Takes up wear in the nut of a micrometer head.

- The nut is the steel barrel's end, slit into four fingers. Datum: the tip of the fingers.
- Outside, the fingers taper from 8.2 mm, 2 mm before the tip, to 7.4 mm at the tip.
- An M9 x 0.5 external thread runs from 8.5 to 3.5 mm before the tip.
- A fixed sleeve ends 7.5 mm before the tip.
- A thimble with a 13.2 mm bore turns round the ring and must never touch it.
- Set by hand with a standard spanner, thimble removed; it must then stay put.
- 400 a year, indoors.

The ring has to squeeze four fingers evenly by a few hundredths of a millimetre. An internal cone does this, and it matches the fingers: 8.2 to 7.4 mm over 2 mm. One turn of the 0.5 mm thread moves the cone's wall inward by 0.1 mm, so a twentieth of a turn gives 0.005 mm.

Brass C360 is turned from bar. It runs on the steel thread and cone without seizing, and the fine thread holds its setting by friction.

The ring is 6.5 mm long: 4.5 mm of thread, then the cone. This leaves 1 mm to the sleeve, which is the room for tightening. The outside is 12 mm, 0.6 mm clear of the thimble all round. Two flats, 11 mm across and 3 mm long, are milled at the cone end, where a spanner can reach.

The part in build123d (millimetres):

```python
"""Adjusting ring. Its flats take an 11 mm spanner.

z counts from the threaded end, which sits 6.5 mm before the tip of the fingers, toward that tip.
"""

from build123d import *

DOWN = (Align.CENTER, Align.CENTER, Align.MAX)
RING_THREAD, NOSE_L, NOSE_D, RING_D, RING_L, RING_FLATS = 9, 2, (8.2, 7.4), 12, 6.5, (11, 3)


def turned(*points):
    """A solid of revolution about z from (diameter, z) points."""
    with BuildPart() as p:
        with BuildSketch(Plane.XZ):
            Polygon(*[(d / 2, z) for d, z in points], align=None)
        revolve(axis=Axis.Z)
    return p.part


cone, (across, height) = RING_L - NOSE_L, RING_FLATS
with BuildPart() as p:
    add(turned((RING_THREAD, 0), (RING_D, 0), (RING_D, RING_L), (NOSE_D[1], RING_L), (NOSE_D[0], cone), (RING_THREAD, cone)))
    with Locations((0, 0, RING_L)), GridLocations(across + RING_D, 0, 2, 1):
        Box(RING_D, RING_D, height, align=DOWN, mode=Mode.SUBTRACT)

result = p.part
```
